This is the long side member of a small belt conveyor. Measure along it from midway between the two rollers, whose axes are 1440 mm apart; plus is toward the drive. The rollers are 60 mm across and wider than the belt, so they reach over the line of the members. Each roller's bearing block bolts on with two M8, 70 and 95 mm inboard of its axis.

The member stands on feet at +350 and +570, on a deck 35 mm below the roller axes. The rest hangs free, and someone may push down with 200 N on the far roller, shared by both sides. There are 30 mm of width beside the belt. Guide brackets screw to the outer face with M4 at -510, +240 and +540, 10 mm above and below the axis. Sensor leads enter from above at -420 and +325 and leave downward at +480. Twelve a year, one drawing for both sides.

The overhang decides the section: 1070 mm from the nearest foot to the far roller. Standing on the deck and centred on the rollers, the member can be 70 mm high. A 70 x 25 x 4 tube in S235 has 353,000 mm⁴, so 100 N a side bends it about 0.7 mm, and it leaves 5 mm beside the belt. Being hollow, it also carries the sensor leads.

I saw it to 1336 mm. Each end stops 52 mm short of the roller's axis, clear of the roller and belt.

The M8 bolts would crush a hollow tube, so their holes are 14 mm, for welded sleeves. The brackets are light, and M4 threads straight into the 4 mm wall are enough. Three 13 mm holes let the leads in and out, with room for grommets. The bolt pattern is the same at both ends and about the centreline, so the opposite side takes the same beam turned over.

The part in CadQuery (millimetres):

```python
"""Conveyor beam. Its +x face is the outer one."""

import cadquery as cq

SLEEVE_D = {8: 14, 10: 18}
WALL_M = 4
DECK_WAY = (162.5, 150)
BEAM_WAY_D = 13
BEAM_W = 25
BEAM_H = 70
BEAM_WALL = 4
BEAM_R = 5
IDLER_Y = -1050
DRIVE_Y = 390
BEAM_SETBACK = 52
BELT_Y = (IDLER_Y + DRIVE_Y) / 2
BELT_SPAN = DRIVE_Y - IDLER_Y
BEAM_L = BELT_SPAN - 2 * BEAM_SETBACK
BLOCK_BOLTS = (70, 95)
BRACKETS_Y = (-840, -90, 210)
BRACKET_HOLE = 10
TRAY_CELLS_Y = (-790, -45)
LEAD_SETBACK = 40


def both(*values):
    """Each value on both sides of zero."""
    return [side * v for side in (1, -1) for v in values]


def less(values, datum):
    return [v - datum for v in values]


bore = (
    cq.Workplane("XY")
    .box(BEAM_W - 2 * BEAM_WALL, BEAM_L, BEAM_H - 2 * BEAM_WALL)
    .edges("|Y")
    .fillet(BEAM_R - BEAM_WALL)
)
sleeve_holes = (
    cq.Workplane("YZ", origin=(-BEAM_W / 2, 0, 0))
    .pushPoints([(y, 0) for y in both(*[BELT_SPAN / 2 - b for b in BLOCK_BOLTS])])
    .circle(SLEEVE_D[8] / 2)
    .extrude(BEAM_W)
)
bracket_holes = (
    cq.Workplane("YZ", origin=(BEAM_W / 2, 0, 0))
    .pushPoints([(y, z) for y in less(BRACKETS_Y, BELT_Y) for z in both(BRACKET_HOLE)])
    .circle(WALL_M / 2)
    .extrude(-BEAM_WALL)
)
tray_ways = (
    cq.Workplane("XY", origin=(0, 0, BEAM_H / 2))
    .pushPoints([(0, y) for y in less(TRAY_CELLS_Y, BELT_Y - LEAD_SETBACK)])
    .circle(BEAM_WAY_D / 2)
    .extrude(-BEAM_WALL)
)
deck_way = (
    cq.Workplane("XY", origin=(0, DECK_WAY[1] - BELT_Y, -BEAM_H / 2))
    .circle(BEAM_WAY_D / 2)
    .extrude(BEAM_WALL)
)

result = (
    cq.Workplane("XY")
    .box(BEAM_W, BEAM_L, BEAM_H)
    .edges("|Y")
    .fillet(BEAM_R)
    .cut(bore)
    .cut(sleeve_holes)
    .cut(bracket_holes)
    .cut(tray_ways)
    .cut(deck_way)
)
```
